A wheelchair stair climber has a deck that tilts on a track frame. This part joins the frame's two sides at the tilt axis and carries the deck's pivots. Distances are from the machine's middle, the same on both sides.

- Side frames: 3 mm steel plates with inboard faces at 223 mm and 32.3 mm holes. The part is fixed in them for good.
- Deck pivots: 20 mm pins turn in flanged bushes, 26 mm outside, with 17 mm of shank and a 3 mm flange. The flanges' outer faces lie at 298.5 mm.
- Outside each frame a plastic roller of 32.35 mm bore turns on the part, from 226.6 to 291.1 mm. It must stay on, yet come off for service.
- Load: 4 kN on each pin, centred at 287 mm, in any direction across the axis.
- Indoor use with wet tyres nearby; 150 a year.

One piece has to be frame member, roller axle and bush housing, so I start from precision steel tube, 32 mm outside with a 3.5 mm wall. The outside already suits the frames and the rollers. Only the ends need turning.

The tube is 591 mm long, which puts the bush flanges at 298.5 mm. Each end is bored to 26 mm for 26 mm of depth, deeper than the bush's shank, with a 0.5 mm lead-in for pressing. That leaves a 3 mm wall round the bush.

A groove 1.6 mm wide and 30.3 mm in diameter starts 291.5 mm from the middle. It takes a standard circlip that keeps the roller on, and leaves 2.15 mm of wall over the bush.

The pin's load overhangs the frame by 61 mm, so the bending stress there is 4,000 × 61 / 2,019 = 121 MPa. S355 carries that and welds readily to the side plates.

The part in build123d (millimetres):

```python
"""Cross tube."""

import math
from build123d import *

LEAD_IN = 0.5
TUBE_D, TUBE_WALL, TUBE_Y, TUBE_CLIP_Y, TUBE_GROOVE, TUBE_GROOVE_W = 32, 3.5, 295.5, 291.5, 30.3, 1.6  # DIN 471 groove
BUSH = (20, 26, 20, 32, 3)  # ISO 2795 flanged bush


def outline(*corners):
    """A face through corners (x, y), or (x, y, radius) where they are rounded."""
    points, marks = [Vector(c[0], c[1]) for c in corners], []
    for k, corner in enumerate(corners):
        here = points[k]
        if len(corner) < 3:
            marks.append((here,))
            continue
        back, on = (points[k - 1] - here).normalized(), (points[(k + 1) % len(points)] - here).normalized()
        half, radius = math.acos(back.dot(on)) / 2, corner[2]
        reach = radius / math.tan(half)
        marks.append((here + back * reach, here + (back + on).normalized() * (radius / math.sin(half) - radius), here + on * reach))
    edges = []
    for mark, following in zip(marks, marks[1:] + marks[:1]):
        if len(mark) == 3:
            edges.append(Edge.make_three_point_arc(*mark))
        if (following[0] - mark[-1]).length > 1e-6:
            edges.append(Edge.make_line(mark[-1], following[0]))
    return Face(Wire(edges))


def roller_seat():
    """The outside of a tube's end, with the groove for its roller's circlip."""
    r, groove = TUBE_D / 2, TUBE_GROOVE / 2
    return [(r, TUBE_CLIP_Y), (groove, TUBE_CLIP_Y), (groove, TUBE_CLIP_Y + TUBE_GROOVE_W), (r, TUBE_CLIP_Y + TUBE_GROOVE_W), (r, TUBE_Y - LEAD_IN), (r - LEAD_IN, TUBE_Y)]


def cross_tube_profile():
    bore, seat, deep = TUBE_D / 2 - TUBE_WALL, BUSH[1] / 2, TUBE_Y - 26
    half = [*roller_seat(), (seat + LEAD_IN, TUBE_Y), (seat, TUBE_Y - LEAD_IN), (seat, deep), (bore, deep)]
    return half + [(x, -z) for x, z in half[::-1]]


profile = cross_tube_profile()

with BuildPart() as body:
    with BuildSketch(Plane.XZ):
        add(outline(*profile))
    revolve(axis=Axis.Z)

result = body.part
```
